This is the outer skin of a controller's keypad: what the user presses, reads and wipes.

- It covers a stack of layers 180 x 66 mm with 1 mm corners, and is aligned with them by that outline. Places below are from its middle.
- Four snap domes lie under it at x = 36.5 and 62.5, y = 10 and -11.5. Round each, the layer below is open over 18 mm.
- A dome takes 3.4 N and the whole key must stay under 5 N at its full travel of 0.36 mm, which leaves 1.6 N for bending the skin.
- A clear pane of 97.4 x 24.4 mm, centred at (-27.5, 10), lies flush with the layer below. The display's visible field behind it is 94.5 x 19 mm, and its metal frame should stay hidden.
- Damp cloths must not carry water to the keys or past the pane's edge.
- It carries the key markings.
- We need 1,500 a year.

One unbroken film over all four keys leaves no gaps round them for a damp cloth to reach. I use printed polyester, which stands repeated flexing, and cut it with a steel-rule die.

Thickness decides the key force. At 0.15 mm the film should take about 1 N over the free 18 mm, an estimate to be tested, so a key needs 3.4 + 1 = 4.4 N. Resistance to stretching grows with thickness and resistance to bending with its cube. A 0.25 mm film would therefore take at least 1.67 times as much, on this estimate just over the 1.6 N allowed.

The only opening is the display window, 91 x 18 mm with 2 mm corners. It is 1.75 mm smaller than the display's field at each end and 0.5 mm smaller above and below, so the metal frame stays out of sight from straight in front. It also leaves a 3.2 mm border of film on the pane all round, to be stuck down as a seal.

The part in OpenSCAD (millimetres):

```openscad
// Overlay.

$fn = 96;

PAD_W = 180;
PAD_H = 66;
PAD_R = 1;
OVERLAY_T = 0.15;
WINDOW = [-27.5, 10];
WINDOW_W = 91;
WINDOW_H = 18;
WINDOW_R = 2;

module rounded_rectangle(w, h, r) {
    offset(r = r)
        square([w - 2 * r, h - 2 * r], center = true);
}

linear_extrude(height = OVERLAY_T)
    difference() {
        rounded_rectangle(PAD_W, PAD_H, PAD_R);
        translate(WINDOW)
            rounded_rectangle(WINDOW_W, WINDOW_H, WINDOW_R);
    }
```
